- Carries the moulded polyurethane tread, 80 mm across and 24 wide, of a robot's drive wheel.
- Datum: outer face of the driving flange, which is 32 mm in diameter. A 12 mm pilot stands 2.5 proud of it, with three M4 threads on a 23 mm circle.
- Fixed screw heads end 5.8 behind the datum.
- A skirt hangs 29.8 in front of the datum. The wheel must come free of the flange without touching it, and then drop out.
- Torque: 2.5 N m peak, both ways. Radial load: 50 N running, 240 N when someone leans on the robot.
- Dusty concrete floors, 480 rpm.
- 2,000 a year.

A wheel that must run true on a pilot is a turned part; I take 6061 for low weight.

The hub is 25 mm wide and reaches 4 mm back round the flange, which leaves 1.8 mm to the screw heads behind. To free it, the wheel moves 4 mm for this overlap and 2.5 mm for the pilot: 6.5 mm of the 8.8 between its outer face and the skirt. The three screws sit in counterbores in a dished face, so nothing stands out.

The tread is moulded on. A ridge, 66 mm across on a 60 mm rim, keeps it from sliding off sideways. Twelve flutes, milled 2 mm deep across the ridge, keep it from turning. At 32 mm radius, each flute takes 2,500/(32 x 12) = 6.5 N on about 26 mm², or 0.25 MPa, so the tread doesn't depend on its bond.

The part in CadQuery (millimetres):

```python
"""Wheel hub. Z = 0 is its inner edge, 4 mm behind the flange's outer face; Z points outward, to the skirt."""

import cadquery as cq

CLEAR = {2.5: 2.9, 3: 3.4, 4: 4.5, 5: 5.5, 6: 6.6}  # ISO 273
WHEEL_W = 25
HUB_D = 60
DISH_FLOOR_R, DISH_RIM_R, DISH_DEPTH = 19, 26, 6
HUB_PCD, HUB_COUNTERBORE, HUB_SCREW_Z = 23, 9, 14.5
HUB_RIDGE_R, HUB_SEAT, HUB_HOLLOW_D, PILOT_D, PILOT_DEPTH = 33, 4, 44, 12, 3.5  # 6.5 mm outward frees the wheel, inside the skirt
FLUTES, FLUTE_D, FLUTE_DEPTH = 12, 6, 2  # across the hub's ridge: the tyre fills them and can't turn on it


def rims(body, *radii):
    """The body's circular edges of the given radii."""
    return body.edges("%CIRCLE").filter(lambda e: any(abs(e.radius() - r) < 1e-4 for r in radii))


DISH_Z = WHEEL_W - DISH_DEPTH
HUB_RIM = [(HUB_D / 2, 0), (HUB_D / 2, 3), (HUB_RIDGE_R, 6), (HUB_RIDGE_R, WHEEL_W - 6), (HUB_D / 2, WHEEL_W - 3), (HUB_D / 2, WHEEL_W)]  # the ridge holds the tyre sideways
FLUTE_R = HUB_RIDGE_R - FLUTE_DEPTH + FLUTE_D / 2


def hub_flutes():
    """Twelve flutes pass the peak torque of 2.5 N m at 0.25 MPa.."""
    return cq.Workplane("XY").polarArray(FLUTE_R, 0, 360, FLUTES).circle(FLUTE_D / 2).extrude(WHEEL_W)


def hub_section():
    pilot, hollow = PILOT_D / 2, HUB_HOLLOW_D / 2
    return cq.Workplane("XZ").polyline([
        (0, HUB_SEAT + PILOT_DEPTH), (pilot, HUB_SEAT + PILOT_DEPTH), (pilot, HUB_SEAT + 0.5), (pilot + 0.5, HUB_SEAT), (hollow, HUB_SEAT), (hollow + 2, 0),
        *HUB_RIM, (DISH_RIM_R, WHEEL_W), (DISH_FLOOR_R + 2, DISH_Z), (0, DISH_Z),
    ]).close()


hub = hub_section().revolve(360, (0, 0, 0), (0, 1, 0))
hub = rims(hub, DISH_FLOOR_R + 2).fillet(4)
hub = rims(hub, DISH_RIM_R, HUB_HOLLOW_D / 2).fillet(2)
hub = hub.cut(hub_flutes())
hub = (
    hub.copyWorkplane(cq.Workplane("XY", origin=(0, 0, DISH_Z)))
    .polarArray(HUB_PCD / 2, 60, 360, 3)
    .cboreHole(CLEAR[4], HUB_COUNTERBORE, DISH_Z - HUB_SCREW_Z)
)

result = hub
```
